A telescopic arm on a mine clearer slides on bronze pads, 80 mm long and about 120 mm wide, above and below a steel tube. The tube is 180 mm high and the welded arm round it is 205 mm high inside. The pads are 10 mm thick, and 0.5 mm of play should remain at each. Welded arms vary, so something under each pad must make up the measured difference.

From the pad's centre, four M8 screws pass at ±22 mm along the arm and ±24 mm across. At full reach about 32 kN presses on one pad. Wet grit gets in. The nominal piece is wanted here; fitters will choose other thicknesses from 1 to 4 mm. Eight go in each machine, which has two such arms: two at each tube's tail and two at each arm's mouth, 480 a year.

The nominal gap is (205 - 180) / 2 = 12.5 mm. Take off the 10 mm pad and 0.5 mm of play, and 2 mm is left, so that is this piece's thickness. The others in the set use the same cutting outline in different sheet.

It is laser-cut from 304 stainless. Plain steel would rust under the pad and lift it, and the play is only half a millimetre.

The outline is 80 x 110 mm with 5 mm corners. It supports the pad over its full length but stays a few millimetres inside its width, so no edge can rub on the arm's side. Its area carries 32 kN at under 4 MPa.

Four 9 mm holes clear the M8 screws, which hold pad and shim together. Closed holes are right here: an open slot would let a shim creep out as the arm slides, and the pad has to come off anyway to be measured.

CAD program (CadQuery, mm):

```python
"""Tail shim."""

import cadquery as cq


def grid(xs, ys):
    return [(x, y) for x in xs for y in ys]


CLEAR = {4: 4.5, 5: 5.5, 6: 6.6, 8: 9, 10: 11, 12: 13.5, 16: 17.5}  # ISO 273 clearance holes
INNER_ARM = (120, 180, 12, 1070)
PAD = 80
PAD_SCREWS = grid((-22, 22), (-24, 24))
SHIM = 2


result = (
    cq.Workplane("XY")
    .rect(PAD, INNER_ARM[0] - 10)
    .extrude(SHIM)
    .edges("|Z")
    .fillet(5)
    .faces(">Z")
    .workplane(origin=(0, 0, SHIM))
    .pushPoints(PAD_SCREWS)
    .hole(CLEAR[8])
)
```
